- Gives thread to the adjusting screws that guide a square tube sliding inside another. One sits on each face of the outer tube.
- Datum: the middle of that face, 30 mm above the tube's lower end.
- Outer tube: 100 mm square, 5 mm wall, 10 mm corner radius. It has 13.5 mm holes 19 mm to each side of the datum.
- Screws: M12 x 35 set screws. Their tips work 8 mm below the tube's outer face, and a 6 mm lock nut goes on outside.
- Load: up to 6 kN outward on each screw, when the inner tube resists being turned.
- Rain and dust. Four to a machine, 480 a year.

A 5 mm tube wall offers an M12 screw fewer than three turns of thread, too little for a setting that is adjusted and locked again. This block brings the thread outside the tube.

At 16 mm thick it gives nine turns. The screw reaches 27 mm above the tube's face, so pad and lock nut together use 22 mm and the end stays within reach of a key.

It is 70 mm wide, which lies on the flat between the tube's corner radii, and 46 mm high, which leaves 7 mm to the tube's end for a weld. That spread carries the screws' push into a wide strip of the thin wall.

I laser-cut it from S355 plate, which welds readily to the tube, and tap two M12 holes 38 mm apart. The corners have a 6 mm radius, so the weld can run round without stopping.

CAD program (CadQuery, mm):

```python
"""Guide pad."""

import cadquery as cq

GUIDE_T = 16
GUIDE_XS = (-19, 19)

result = (
    cq.Workplane("XY")
    .rect(70, 46)
    .extrude(GUIDE_T)
    .edges("|Z")
    .fillet(6)
    .faces(">Z")
    .workplane(origin=(0, 0, GUIDE_T))
    .pushPoints([(x, 0) for x in GUIDE_XS])
    .hole(12)
)
```
